This is the lower half of a cleaning robot's waste water tank, which slides out rearward like a drawer. Datum: the drain's axis, on the chassis floor that carries the tank.

1. Join the ABS upper half, watertight for life, on a plane 58 up. Its outline there is 263 wide, ends 165 ahead, and follows a 250.9 radius at the rear, centred 190 ahead. A notch 90 wide is cut in from the rear to 41.7 behind the datum.
2. Clear a tunnel across the robot: its rear wall stands 45 ahead at the floor and leans 1 degree forward, and its top is 50 up.
3. Slide between guides 262.2 apart and 14 high.
4. Take a drain valve with a 14 mm ABS body and a 22 mm flange inside.
5. Use the room for water; the full tank holds 35 N of it.
6. Rinsed daily, with floor detergents. 2,000 a year.

Both the upper half and the valve are ABS, so the tub is too: the halves can be hot-plate welded and the valve cemented in. It is injection moulded, parted on the flat weld face, with 1 degree of draft.

The hot plate melts about 1 mm off the rim, so the tub is moulded 59 high. The added 1 mm is straight, as so short a rim needs no draft. Moulded 58 high, it would leave the joint about 57 up.

The tunnel sets the shape. Behind it the welded tub is 58 mm deep; over it runs a shallow nose whose underside is 51 up, 1 mm clear of the tunnel's top. The step between them leans with the tunnel's wall and keeps about 0.2 mm from it, so little volume is lost.

The draft also narrows the tub to 261 mm at the floor, which leaves 0.5 to 0.6 mm to each guide.

Walls are 2.5 mm all round. Floor corners are rounded 2.5 outside and 1.25 inside, which keeps the wall nearly even and leaves no sharp corner for dirt. The drain hole is 14.15 mm. The gate sits in the nose, which nothing rubs.

CAD program (build123d, mm):

```python
"""Dirty tub. Lower half of the dirty tank; its nose lies over the roller's tunnel.
The drain's axis stands at x = 0, y = -190, and the chassis floor lies at z = 46; ahead is +y."""

import math
from build123d import *

WALL = 2.5
THICK = 3
DRAFT = 1
RADIUS = 255
SKIRT_Z = 40
LEVEL_SEAM_Z = 104
MELT = 1  # the rim is moulded so much higher, and the hot plate melts it off
DIRTY_HALF, DIRTY_Z, DIRTY_STEP, DIRTY_NOSE_Y = 131.5, (46, 154), (-144.3, 97), -25  # the heights run to the top of the whole tank, which holds 3.5 litres
DIRTY_DENT = (45, -231.7)
DRAIN = (0, -190)
ADD = Mode.ADD
CUT = Mode.SUBTRACT
FAR = 300
ALONG_X = Plane.YZ  # sketch x, y, height: world y, z, x


def slope(degrees):
    return math.tan(math.radians(degrees))


def poly(points, r=0):
    """A closed outline. Its corners are rounded by r, or each by its own third number."""
    with BuildSketch() as sketch:
        Polygon(*[p[:2] for p in points], align=None)
        for p in points:
            if radius := (p[2] if len(p) > 2 else r):
                fillet(sketch.vertices().sort_by_distance((*p[:2], 0))[0], radius)
    return sketch.sketch.face()


def rect(x0, x1, y0, y1, r=0):
    with BuildSketch() as sketch:
        with Locations(((x0 + x1) / 2, (y0 + y1) / 2)):
            size = abs(x1 - x0), abs(y1 - y0)
            RectangleRounded(*size, r) if r else Rectangle(*size)
    return sketch.sketch.face()


def disc(d, at=(0, 0)):
    with BuildSketch() as sketch:
        with Locations(tuple(at[:2])):
            Circle(d / 2)
    return sketch.sketch.face()


def pad(sketch, z0, z1, draft=0, on=Plane.XY, mode=ADD):
    """Extrudes one sketch or several from height z0 to z1 over the plane; with draft it narrows on the way."""
    faces = [f if f.normal_at().Z > 0 else -f for s in (sketch if isinstance(sketch, list) else [sketch]) for f in s.faces()]
    solids = [extrude(face, abs(z1 - z0), taper=draft, mode=Mode.PRIVATE).solid() for face in faces]
    return add([on.location * Pos(0, 0, z0) * (solid if z1 > z0 else solid.mirror(Plane.XY)) for solid in solids], mode=mode)


def cut(sketch, z0, z1, draft=0, on=Plane.XY):
    return pad(sketch, z0, z1, draft, on, CUT)


def corners(body, inside=True, least=50):
    """The edges at which two faces meet in an inside corner, or in an outside one, of so many degrees or more."""
    sides, found = {}, ShapeList()
    for face in body.faces():
        for edge in face.edges():
            sides.setdefault(edge, []).append(face)
    for edge, faces in sides.items():
        at = edge.position_at(0.5)
        a, b = faces[0].normal_at(at), faces[-1].normal_at(at)
        if a.get_angle(b) > least and body.part.is_inside(at + (a - b) * 0.05) == inside:
            found.append(edge)
    return found


def rounded(face, r):
    """The outline with all its sharp corners rounded."""
    with BuildSketch() as sketch:
        add(face)
        fillet(sketch.vertices(), r)
    return sketch.sketch.face()


def band_r(z):
    return RADIUS - (z - SKIRT_Z) * slope(DRAFT)


def dirty_plan(inset, nose_y=DIRTY_NOSE_Y):
    """The dirty tank's plan at its weld."""
    dent = rect(-DIRTY_DENT[0] - inset, DIRTY_DENT[0] + inset, -FAR, DIRTY_DENT[1] + inset)
    plan = (disc(2 * (band_r(LEVEL_SEAM_Z) - THICK - inset)) & rect(inset - DIRTY_HALF, DIRTY_HALF - inset, -FAR, nose_y - inset)) - dent
    return rounded(plan.face(), 4)


step_y, step_z = DIRTY_STEP
with BuildPart() as tub:
    for inset, mode in ((0, ADD), (WALL, CUT)):
        with BuildPart(mode=mode) as body:
            pad(dirty_plan(inset), LEVEL_SEAM_Z, DIRTY_Z[0] + inset, DRAFT)
            drop = (step_z - DIRTY_Z[0] + 1) * slope(DRAFT)
            cut(poly([(step_y - inset - drop, DIRTY_Z[0] - 1), (0, DIRTY_Z[0] - 1), (0, step_z + inset), (step_y - inset, step_z + inset, WALL / 2 + inset)]), -FAR, FAR, on=ALONG_X)
            fillet([edge for edge in corners(body, False) if edge.center().Z < LEVEL_SEAM_Z - 1], WALL / 2 if inset else WALL)
    pad((dirty_plan(0) - dirty_plan(WALL)).face(), LEVEL_SEAM_Z, LEVEL_SEAM_Z + MELT)  # what the hot plate melts
    cut(disc(14.15, DRAIN), 0, DIRTY_Z[0] + WALL)

result = tub.part
```
